A balancer's forearm turns about an upright shaft that is welded onto a 12 mm stiffener, whose top is the datum and has an 18 mm centring hole. Above it come a brake ring at 11 to 21 mm, whose 55 mm bore has a 4 mm chamfer underneath, a shaft seal of the same bore at 22 to 30 mm, and two taper roller bearings, 50 × 72 × 15 mm, at 31 to 46 and 74 to 89 mm; a cap that sets them seats on the shaft's end at 86 mm with two M10 screws on a 32 mm circle. A 16 mm stop peg, 54 mm off the axis, is driven through into the stiffener and bears 1,000 N m, four 3.2 mm air tubes pass down the middle, and the load tilts the shaft with 900 N m; 60 a year.

Shaft and foot are turned from one S355 bar, so the only weld is at the foot's disc, away from the bearings. Seal neck and bearing seat are cut in one chucking and run true to each other.

At the lower bearing, 900 N m on the 50 mm seat gives 73 MPa. The shoulder has only a 0.6 mm radius, because the bearing's corner allows no more, so the stress there is well above that. The neck meets the disc with a 4 mm radius.

The disc is 10 mm thick and 128 mm across, which leaves 2 mm outside the peg's hole. That hole is reamed to 15.97 mm, together with the stiffener, for a drive fit. A 17.6 mm pilot centres the foot for welding.

An 11 mm bore passes the bundle of air tubes, about 8 mm across, and costs almost no strength.

CAD program (CadQuery, mm):

```python
"""Elbow shaft. Hollow for the pilot tubes; its disc carries the stop peg. z = 0 is the middle of the forearm's tube, 37 mm under the stiffener's top."""

import cadquery as cq

M10_D, M10_PITCH, M10_CORE = 10, 1.5, 8.5  # major diameter, pitch, tap drill
RUN_OUT = 3  # pitches of tap drill under a blind thread
BREAK = 0.5
LEAD = 1
PLAY = 0.2
PRESS = 0.02
ELBOW_BEARING_BORE, ELBOW_BEARING_CORNER = 50, 0.6  # 32910
ELBOW_SEAL_BORE, ELBOW_SEAL_WIDTH = 55, 8

FOREARM_DROP = 171  # from the pin that carries the bearings' housing down to z = 0; BLOCK_Z, the housing's underside, counts from that pin too
SEAL_GAP = 1  # between a lip seal and its bearing
BLOCK_H = 67
BLOCK_Z = -112
ELBOW_CAP_PILOT = 3
ELBOW_CAP_SCREWS = (32 / 2, 90, 360, 2)  # radius, first angle, span, count
ELBOW_CAP_THREAD, ELBOW_WAY_D = 14, 11
ARM_W = 50
STIFFENER_T = 12
DISC_D, DISC_T, DISC_PILOT_D, DISC_PILOT_H = 128, 10, 18, 5
DISC_R = 4  # the root of the shaft's neck; a chamfer of this size under the brake ring's bore clears it
PEG_D = 16
PEG_R = 54
PEG_SEAT = PEG_D - 1.5 * PRESS  # a drive fit
DISC_Z, ARM_BLOCK_Z = ARM_W / 2 + STIFFENER_T, FOREARM_DROP + BLOCK_Z
ELBOW_SHOULDER, ELBOW_SHAFT_TOP = ARM_BLOCK_Z + ELBOW_SEAL_WIDTH + SEAL_GAP, ARM_BLOCK_Z + BLOCK_H - ELBOW_CAP_PILOT

pilot, neck, seat, foot, top = DISC_PILOT_D - 2 * PLAY, ELBOW_SEAL_BORE, ELBOW_BEARING_BORE + PRESS, DISC_Z - DISC_PILOT_H, DISC_Z + DISC_T

# The turned piece, from its half section
shaft = (
    cq.Workplane("XZ")
    .moveTo(ELBOW_WAY_D / 2 + BREAK, foot)
    .lineTo(pilot / 2 - BREAK, foot)
    .line(BREAK, BREAK)
    .lineTo(pilot / 2, DISC_Z)
    .lineTo(DISC_D / 2 - BREAK, DISC_Z)
    .line(BREAK, BREAK)
    .lineTo(DISC_D / 2, top - BREAK)
    .line(-BREAK, BREAK)
    .lineTo(neck / 2 + DISC_R, top)
    .tangentArcPoint((-DISC_R, DISC_R))
    .lineTo(neck / 2, ELBOW_SHOULDER - BREAK)
    .line(-BREAK, BREAK)
    .lineTo(seat / 2 + ELBOW_BEARING_CORNER, ELBOW_SHOULDER)
    .tangentArcPoint((-ELBOW_BEARING_CORNER, ELBOW_BEARING_CORNER))
    .lineTo(seat / 2, ELBOW_SHAFT_TOP - LEAD)
    .line(-LEAD, LEAD)
    .lineTo(ELBOW_WAY_D / 2, ELBOW_SHAFT_TOP)
    .lineTo(ELBOW_WAY_D / 2, foot + BREAK)
    .close()
    .revolve(360, (0, 0), (0, 1))
)

# Tapped holes for the cap's screws
shaft = (
    shaft.copyWorkplane(cq.Workplane("XY", origin=(0, 0, ELBOW_SHAFT_TOP)))
    .polarArray(*ELBOW_CAP_SCREWS)
    .cboreHole(M10_CORE, M10_D, ELBOW_CAP_THREAD, ELBOW_CAP_THREAD + RUN_OUT * M10_PITCH)
)

# The stop peg's seat
shaft = (
    shaft.copyWorkplane(cq.Workplane("XY", origin=(0, 0, top)))
    .pushPoints([(PEG_R, 0)])
    .cskHole(PEG_SEAT, PEG_SEAT + 2 * BREAK, 90)
)

result = shaft
```
